The pod carries a motor at the end of a multicopter's arm. Measure from the point where the motor's axis crosses the arm tube's axis, with x outward along the tube and z up along the motor's axis. With the aircraft level, the tube rises outward by 5 degrees.

- The tube is 25 mm outside and ends at x = -37. It has a 4 x 6 mm notch in its top edge and a 3.2 mm cross hole, open above and below, at x = -66.
- The motor stands on a plate 68 x 52 mm, held by M3 screws at x = ±26, y = ±20. The plate's underside must sit at z = 12.8, with a 1 mm rubber frame under it squeezed to 0.8 mm.
- Motor screw heads hang below the plate on a 25 mm circle. Three leads come down at x = -21 and run on through the tube, with the lamp's lead.
- A 5 mm signal lamp must be visible from below.
- Rotor load: 33 N upward and 0.8 N m of torque.
- Water that gets in must run out.
- We need 18 a year.

The thrust acts 37 mm beyond the tube's end, so 33 x 0.037 = 1.2 N m has to pass from the shell into the sleeve. A 7 mm bulkhead at the inner end of the shell does that, while the floor is only 2 mm.

The shell is 70 x 54 mm at the top and tapers toward the floor. Its cross-shaped opening clears the motor's screw heads and leads, and leaves material at the corners for four threaded inserts. Each insert sits in a boss 0.8 mm high. The plate is screwed down on these bosses, which sets the rubber's squeeze whatever the screw torque.

The tube goes 37 mm into a slit 31 mm sleeve with one pinch screw. A key in its notch sets the motor upright, and a lock screw from below holds if the clamp creeps. Five slots, each 4 x 22 mm, drain the floor. The arm's rise of 5 degrees brings water to the bulkhead, so the innermost slot, at x = -26, touches it: the next one is 11 mm from the bulkhead, and alone would leave up to 11 x tan 5° = 1 mm standing there. The lamp has its own socket, with a lip in front of it.

Sintered PA12 suits the hollow shape and needs no mould for 18 a year.

CAD program (CadQuery, mm):

```python
"""Motor pod."""

import cadquery as cq

M3_CLEAR = 3.4
HEAD_ROOM = 6.2
NUT_T = 2.4
NUT_ROOM = 5.5
INSERT_D = 4
INSERT_HOLE = 7.5
LOCK_D = 8
LOCK_H = 6.5
LUG_HALF, LUG_W, LUG_EDGE, SLIT = 6, 10, 4.5, 2
SLIP, LEAD_IN = 0.25, 0.5  # play of a tube in its clamp, and the chamfer at the mouth
ARM_D, ARM_L, ARM_START = 25, 272, 16
NOTCH_W = 4
ARM_LOCK = 29
WAY_D = 14
MOTOR_X = 325
POD, POD_TOP, POD_BOTTOM, POD_SLEEVE_D, POD_SLEEVE_X = (70, 54), 12, -11, 31, -74
POD_BAND_D, POD_LIP, LAMP_X, LAMP_Z = 35, (4, 20, 12), 24, -6
POD_WALL, POD_BULKHEAD = 2, 7
POD_BOSS_D, POD_BOSS_H = 6.5, 0.8  # the plate is screwed down on these and squeezes the damper by a fifth
POD_SCREWS = [(x, y) for x in (-26, 26) for y in (-20, 20)]
UP = (True, True, False)

POD_CLAMP = POD_SLEEVE_X + LUG_W / 2
POD_LOCK = ARM_START + ARM_L - ARM_LOCK - MOTOR_X


def nut_room(x, z):
    """The pocket for a clamp's lock nut, with two flats along the lugs."""
    flat, corner = NUT_ROOM / 2, NUT_ROOM / 3**0.5
    return (
        cq.Workplane("XZ", origin=(x, NUT_T - LUG_HALF, z))
        .polyline([
            (0, corner),
            (flat, corner / 2),
            (flat, -corner / 2),
            (0, -corner),
            (-flat, -corner / 2),
            (-flat, corner / 2),
        ])
        .close()
        .extrude(14)
    )


def pinch(body, x, d, slit=LUG_W):
    """Two lugs on a sleeve round a tube of d, with the slit between them and room for screw and nut."""
    z = d / 2 + LUG_EDGE
    lugs = cq.Workplane(origin=(x, 0, z + 0.25)).box(LUG_W, 2 * LUG_HALF, 2 * LUG_EDGE - 0.5)
    gap = cq.Workplane(origin=(x, 0, z - 0.5)).box(slit, SLIT, 2 * LUG_EDGE + 3)
    seat = cq.Workplane("XZ", origin=(x, LUG_HALF, z))
    head = seat.circle(HEAD_ROOM / 2).extrude(-12)
    screw = seat.circle(M3_CLEAR / 2).extrude(2 * LUG_HALF)
    return body.union(lugs).cut(gap).cut(head).cut(screw).cut(nut_room(x, z))


def bore(body, x, d, depth):
    """A tube's seat, down from its mouth, with a lead-in."""
    r = (d + SLIP) / 2
    seat = (
        cq.Workplane()
        .polyline([(x, 0), (x, r + LEAD_IN), (x + LEAD_IN, r), (x + depth, r), (x + depth, 0)])
        .close()
        .revolve(360, (0, 0, 0), (1, 0, 0))
    )
    return body.cut(seat)


def lock_boss(body, x, d):
    """Its screw places the tube, and keeps it when the clamp's nylon has crept."""
    seat = cq.Workplane(origin=(x, 0, -d / 2 - LOCK_H))
    boss = seat.circle(LOCK_D / 2).extrude(LOCK_H - 1)
    return body.union(boss).cut(seat.circle(INSERT_D / 2).extrude(INSERT_HOLE))


def tube_key(body, x):
    """The key at the floor of an arm socket."""
    return body.union(cq.Workplane(origin=(x - 1.5, 0, ARM_D / 2 - 0.3)).box(4, NOTCH_W - 0.3, 2))


def rounded(width, height, radius, z):
    return cq.Sketch().rect(width, height).vertices().fillet(radius).moved(cq.Location(cq.Vector(0, 0, z)))


def pod_opening(rim):
    return (
        cq.Workplane()
        .box(POD[0] - 2 * rim, 30, POD_TOP, centered=UP)
        .union(cq.Workplane().box(40, POD[1] - 2 * rim, POD_TOP, centered=UP))
        .edges("|Z")
        .fillet(3)
    )


tube_end = ARM_START + ARM_L - MOTOR_X

pod = (
    cq.Workplane()
    .placeSketch(
        rounded(POD[0] - 4, POD[1] - 14, 10, POD_BOTTOM),
        rounded(*POD, 8, -1),
        rounded(*POD, 8, POD_TOP),
    )
    .loft(ruled=True)
)
sleeve = (
    cq.Workplane()
    .polyline([
        (POD_SLEEVE_X, 0),
        (POD_SLEEVE_X, POD_BAND_D / 2),
        (POD_SLEEVE_X + LUG_W + 3, POD_BAND_D / 2),
        (POD_SLEEVE_X + LUG_W + 3, POD_SLEEVE_D / 2),
        (tube_end + 1, POD_SLEEVE_D / 2),
        (tube_end + 6, 10),
        (tube_end + 6, 0),
    ])
    .close()
    .revolve(360, (0, 0, 0), (1, 0, 0))
)
lip = (
    cq.Workplane(origin=((POD[0] - POD_LIP[0]) / 2, 0, -1 - POD_LIP[2]))
    .box(*POD_LIP, centered=UP)  # guards the lamp
)
pod = pod.union(sleeve).union(lip)
pod = pod.cut(cq.Workplane(origin=(0, 0, POD_TOP)).box(POD[0], POD[1], 5, centered=UP))

cavity = (
    cq.Workplane()
    .placeSketch(
        rounded(POD[0] - 8, POD[1] - 17, 8, POD_BOTTOM + POD_WALL),
        rounded(POD[0] - 2 * POD_WALL - 1, POD[1] - 2 * POD_WALL - 1, 6, 0.5),
    )
    .loft()
    .union(pod_opening(POD_WALL))
    .intersect(
        cq.Workplane(origin=(POD_BULKHEAD - POD[0] / 2, 0, POD_BOTTOM))
        .box(POD[0], POD[1], 30, centered=(False, True, False))
    )  # the bulkhead leads the thrust into the sleeve
)
pod = pod.cut(cavity)

drains = (
    cq.Workplane(origin=(0, 0, POD_BOTTOM))
    .pushPoints([(POD_BULKHEAD - POD[0] / 2 + 2, 0)] + [(x, 0) for x in (-15, -5, 5, 15)])
    .slot2D(22, 4, 90)  # drains; the first touches the bulkhead, where the floor is lowest
    .extrude(POD_WALL)
)
pod = pod.cut(drains)

pod = bore(pod, POD_SLEEVE_X, ARM_D, tube_end - POD_SLEEVE_X)
pod = tube_key(pod, tube_end)
pod = lock_boss(pod, POD_LOCK, ARM_D)
pod = pinch(pod, POD_CLAMP, ARM_D, 48)
pod = pod.cut(cq.Workplane("YZ", origin=(tube_end, 0, 0)).circle(WAY_D / 2).extrude(12))

lamp = cq.Workplane(origin=(LAMP_X, 0, POD_BOTTOM))
pod = pod.union(lamp.circle(4.5).extrude(LAMP_Z - POD_BOTTOM))
pod = pod.cut(lamp.circle(2.55).extrude(LAMP_Z - POD_BOTTOM))  # 5 mm lamp

screws = cq.Workplane(origin=(0, 0, POD_TOP + POD_BOSS_H)).pushPoints(POD_SCREWS)
pod = pod.union(screws.circle(POD_BOSS_D / 2).extrude(-2))
pod = pod.cut(screws.circle(INSERT_D / 2).extrude(-INSERT_HOLE))

result = pod
```
